Two parallel axes, 28 mm apart, must turn equally and opposite ways in a hand-driven toy. Each also drives a rod from a pin. One design must serve both axes, with the pins as exact mirror images. That makes 40,000 a year.

Y runs rearward from the gear's front face.

- Bearings: a 6.5 mm hole from Y 5.15 to 7.65 and a 6.0 mm hole from Y 11.15 to 13.65, both in plywood. Centres may end up 0.55 mm too far apart. End play: 0.3 mm each way.
- Crank pin: 2.0 mm, headed, entering from behind at radius 9. The rod runs 0.6 mm in front of the face, with a washer 5 mm wide and 0.3 thick between them. A ring on the pin, in front of the rod, keeps both on.
- From Y 13.95 to 18.95 the axle carries a wheel or two collars. The wheel's opening is 5.95 mm round, 4.55 across two flats. A 2.3 by 7 mm screw holds either one from behind.
- Torque: 0.02 N m in use, 0.19 N m when forced, with 15 N sideways up to 17 mm behind the rear bearing.
- Children assemble it by hand.

Gear and axle are one acetal moulding, so no joint between them has to carry 0.19 N m and nothing is hammered together. Acetal also runs dry in wood.

Twenty-eight teeth of module 1 suit the 28 centres. They are deep enough to keep a contact ratio of 1.13 with the centres 0.55 too wide. The teeth stand a quarter pitch off the line of the pin hole, so two identical gears mesh with mirrored pins. Four holes lie 90° apart, which is seven whole teeth, so any of them will do.

The journals are 6.3 and 5.8, stepped to enter from the front, each with 0.2 of play. A 9 mm hub stops against the front bearing. The end has flats 4.4 apart; torsion and bending together reach about 26 MPa there, against a yield near 65.

A core 2.8 wide and 10 deep thins the axle, and a 1.8 pilot behind it takes the screw. The gate sits in a recess 0.8 deep, so its 0.75 stub stays below the face that the rod passes. Flats and bore have 0.5° of draft; the short journals have none.

CAD program (CadQuery, mm):

```python
"""Crank gear. Its z axis is the brief's Y, from the front face to the rear.

ROD_Y, GEAR_Y, BEARING_BACK, AXLE_SHOULDER and AXLE_END count from the middle of the box's depth instead.
"""

from math import acos, cos, pi, radians, sin, tan
import cadquery as cq

NOMINAL_PLY = 2.5  # model maker's basswood plywood; the moulds are cut for this thickness
PIN_SEAT = 2.1  # a pin slips in by hand; its head and its ring keep it there
END_PLAY = 0.3  # on each side of what turns
BOX_DEPTH = 52
ROD_Y = 10.5
HUB_SCREW_PILOT = 1.8
WASHER = (2.2, 5, 0.3)
NOMINAL_RIB = 3.5  # the gap between the two bearings
FRONT_BEARING, REAR_BEARING = 6.5, 6
BEARING_PLAY = 0.2
BEARING_BACK = BOX_DEPTH / 2
MODULE = 1
TEETH = 28
PRESSURE_ANGLE = 20
BACKLASH = 0.2
GEAR_FACE = 3
GEAR_Y = ROD_Y + NOMINAL_PLY / 2 + END_PLAY + WASHER[2]  # front face
CRANK_RADIUS = 9
GEAR_HOLES = 4
HUB = 9
HUB_BLEND = 0.5
JOURNAL_BLEND = 0.2
AXLE_CORE = (2.8, 10)  # diameter and depth
GATE_RECESS = (12, 0.8)  # thins the hub, and lets the sprue be clipped just below the face that the rod passes
GATE, GATE_RADIUS, GATE_STUB = 2.8, 3.4, 0.75
SPRUE_DRAFT = 1.5
DRIVE_FLATS = 4.4  # across the two flats at the axle's end
DRIVE_LENGTH = 2 * NOMINAL_PLY  # of these flats in the handwheel or the two collars
FLAT_BLEND = 0.3
AXLE_SHOULDER = BEARING_BACK - 2 * NOMINAL_PLY - NOMINAL_RIB - END_PLAY
AXLE_END = BEARING_BACK + END_PLAY + DRIVE_LENGTH
LEAD_IN = 0.3
FIT_DRAFT = 0.5


def circles(body, radius):
    """The round edges of that radius."""
    return body.edges("%CIRCLE").filter(lambda edge: abs(edge.radius() - radius) < 0.001)


def rims(height):
    """Selects the round edges about the z axis at that height."""
    return cq.selectors.BoxSelector((-1, -1, height - 0.01), (1, 1, height + 0.01))


def gear_outline():
    """Involute teeth. They stand a quarter pitch off the x axis, so that two equal gears mesh with their pins mirrored."""
    pitch_radius = MODULE * TEETH / 2
    base_radius = pitch_radius * cos(radians(PRESSURE_ANGLE))
    root_radius, tip_radius = pitch_radius - 1.25 * MODULE, pitch_radius + MODULE
    radii = (base_radius, (base_radius + pitch_radius) / 2, pitch_radius, (pitch_radius + tip_radius) / 2, tip_radius)
    step = 2 * pi / TEETH

    def involute(radius):
        return tan(acos(base_radius / radius)) - acos(base_radius / radius)

    def point(radius, tooth, aside=0):
        turn = (tooth + 0.25) * step + aside
        return radius * cos(turn), radius * sin(turn)

    def flank(tooth, side):
        half = step / 4 - BACKLASH / 4 / pitch_radius + involute(pitch_radius)
        return [point(r, tooth, side * (half - involute(r))) for r in radii]

    outline = cq.Workplane("XY").moveTo(*flank(0, -1)[0])
    for tooth in range(TEETH):
        rising, falling = flank(tooth, -1), flank(tooth, 1)
        outline = (
            outline.spline(rising)
            .lineTo(*falling[-1])
            .spline(falling[::-1])
            .threePointArc(point(root_radius, tooth + 0.5), flank(tooth + 1, -1)[0])
        )
    return outline.close()


# Flat face at z = 0, hub and axle behind it; any of the four holes takes the crank pin
front, rear = (FRONT_BEARING - BEARING_PLAY) / 2, (REAR_BEARING - BEARING_PLAY) / 2
shoulder, back, end = AXLE_SHOULDER - GEAR_Y, BEARING_BACK - GEAR_Y, AXLE_END - GEAR_Y
journal, pilot, lean = NOMINAL_PLY + END_PLAY, HUB_SCREW_PILOT / 2, tan(radians(FIT_DRAFT))
(recess, sunk), (core, cored) = GATE_RECESS, AXLE_CORE

axle = (
    cq.Workplane("XZ")
    .polyline([(0, GEAR_FACE), (HUB / 2, GEAR_FACE), (HUB / 2, shoulder), (front, shoulder), (front, shoulder + journal),
               (rear, back - journal), (rear, back), (rear - (end - back) * lean, end), (0, end)])
    .close()
    .revolve(360, (0, 0, 0), (0, 1, 0))
    .edges(rims(shoulder))
    .fillet(JOURNAL_BLEND)
)
gear = gear_outline().extrude(GEAR_FACE).union(axle)
gear = circles(gear, HUB / 2).edges("<Z").fillet(HUB_BLEND)

flat = (
    cq.Workplane("YZ")
    .polyline([(DRIVE_FLATS / 2, back), (front, back), (front, end), (DRIVE_FLATS / 2 - (end - back) * lean, end)])
    .close()
    .extrude(front, both=True)
    .edges("|X")
    .edges("<Z")
    .edges("<Y")
    .fillet(FLAT_BLEND)
)
gear = gear.cut(flat).cut(flat.mirror("XZ"))
gear = gear.faces(">Z").edges().chamfer(LEAD_IN)

hollow = (
    cq.Workplane("XZ")
    .polyline([(0, 0), (recess / 2, 0), (recess / 2 - sunk / 2, sunk), (core / 2, sunk), (core / 2 - cored * lean, cored),
               (pilot - (end - cored) * lean, cored + LEAD_IN), (pilot, end - LEAD_IN), (pilot + LEAD_IN, end), (0, end)])
    .close()
    .revolve(360, (0, 0, 0), (0, 1, 0))
    .edges(rims(sunk))
    .fillet(JOURNAL_BLEND)
)
gear = gear.cut(hollow)

gate = cq.Solid.makeCone(
    GATE / 2,
    GATE / 2 - GATE_STUB * tan(radians(SPRUE_DRAFT)),
    GATE_STUB,
    cq.Vector(GATE_RADIUS, 0, sunk),
    cq.Vector(0, 0, -1),
)
gear = gear.union(cq.Workplane(obj=gate))
gear = circles(gear, GATE / 2).fillet(JOURNAL_BLEND)

holes = cq.Workplane("XY").polarArray(CRANK_RADIUS, 0, 360, GEAR_HOLES).circle(PIN_SEAT / 2).extrude(GEAR_FACE)
gear = gear.cut(holes)
gear = circles(gear, PIN_SEAT / 2).edges(">Z").chamfer(LEAD_IN)

result = gear
```
